- Trips a slot sensor as a carriage nears the end of its travel. There is one at each end of the carriage, with the fork on the opposite hand; one part should serve both. 2,000 a year.
- Datum: midway between two M3 threads, 7.5 mm apart and 8 deep, in the carriage's end face. The face reaches 5 mm above and below them.
- The beam lies 10 mm below the datum, in a slot 5 mm high that is open at both ends and toward the datum. The fork's tips are 1 mm to one side of the datum, the slot's floor 9.5 mm to the same side.
- On the other side a wall stands 11.5 mm away.
- The beam must break when the end face is 28 mm from it. The carriage may run on for another 18 mm. At one end of the travel a plate stands across the blade's way, 19 mm past the beam.
- No load but its own weight; it must keep its shape when knocked.

An L of 2 mm stainless sheet does this with one bend: a leg on the carriage's face and a blade that reaches 28 mm forward. The blade's middle is 10 mm below the screws, so it runs through the 5 mm slot with 1.5 mm above and below.

At 15 mm wide it enters the fork by 6.5 mm, stays 2 mm off the slot's floor and 4 mm from the wall. It is symmetrical about the screws, so the same part turned round serves the other end. Nothing blocks the blade as it runs on past the beam: after 18 mm its tip is still 1 mm short of the plate.

304 needs no coating, and 2 mm is stiff enough to stay put when knocked. The inside bend radius equals the sheet's thickness. The blank is laser cut with two 3.4 mm holes, and the free corners are rounded by 2 mm for the fingers that clean here.

CAD program (build123d, mm):

```python
"""Flag. Its leg lies on y = 0, its screws are at z = 0, and its blade points to -y."""

from build123d import *

CLEARANCE = {3: 3.4, 4: 4.5, 5: 5.5}  # ISO 273, medium
OVERTRAVEL = 10
SWITCH_MARGIN = 1  # each sensor trips this far outside the stroke; from 500 mm/s the servo then stops 30 kg in 7 mm
RAIL_Z = 13
GUIDE_H = 30
DECK_T = 10
BUMPER_L = 20
SENSOR_Z = 38
BEAM_OUT = 1  # the beam stands this far before its block's face
FLAG_W = 15
FLAG_T = 2
FLAG_R = 2
FLAG_HOLES = 7.5
FLAG_RIM = 4
DECK_Z = RAIL_Z + GUIDE_H
FLAG_Z = DECK_Z + DECK_T / 2
FLAG_DROP = FLAG_Z - SENSOR_Z
FLAG_L = BUMPER_L + OVERTRAVEL - SWITCH_MARGIN - BEAM_OUT


def from_far(y, spots):
    return [Pos(x, y, z) * Rot(-90, 0, 0) for x, z in spots]


def outline(plane, corners):
    """A sketch through corners (u, v, radius)."""
    with BuildSketch(plane) as sketch:
        Polygon(*[corner[:2] for corner in corners], align=None)
        for u, v, radius in corners:
            if radius:
                fillet(sketch.vertices().sort_by_distance((u, v, 0))[0], radius)
    return sketch.sketch


low = -FLAG_DROP - FLAG_T / 2
with BuildPart() as flag:
    extrude(outline(Plane.YZ, [
        (0, FLAG_RIM, 0), (-FLAG_T, FLAG_RIM, 0), (-FLAG_T, low + FLAG_T, FLAG_R), (-FLAG_L, low + FLAG_T, 0), (-FLAG_L, low, 0), (0, low, FLAG_R + FLAG_T),
    ]), FLAG_W / 2, both=True)
    fillet(flag.edges().filter_by(Axis.Z).group_by(Axis.Y)[0] + flag.edges().filter_by(Axis.Y).group_by(Axis.Z)[-1], FLAG_R)
    with Locations(from_far(0, [(side * FLAG_HOLES / 2, 0) for side in (-1, 1)])):
        Hole(CLEARANCE[3] / 2, FLAG_T)

result = flag.part
```
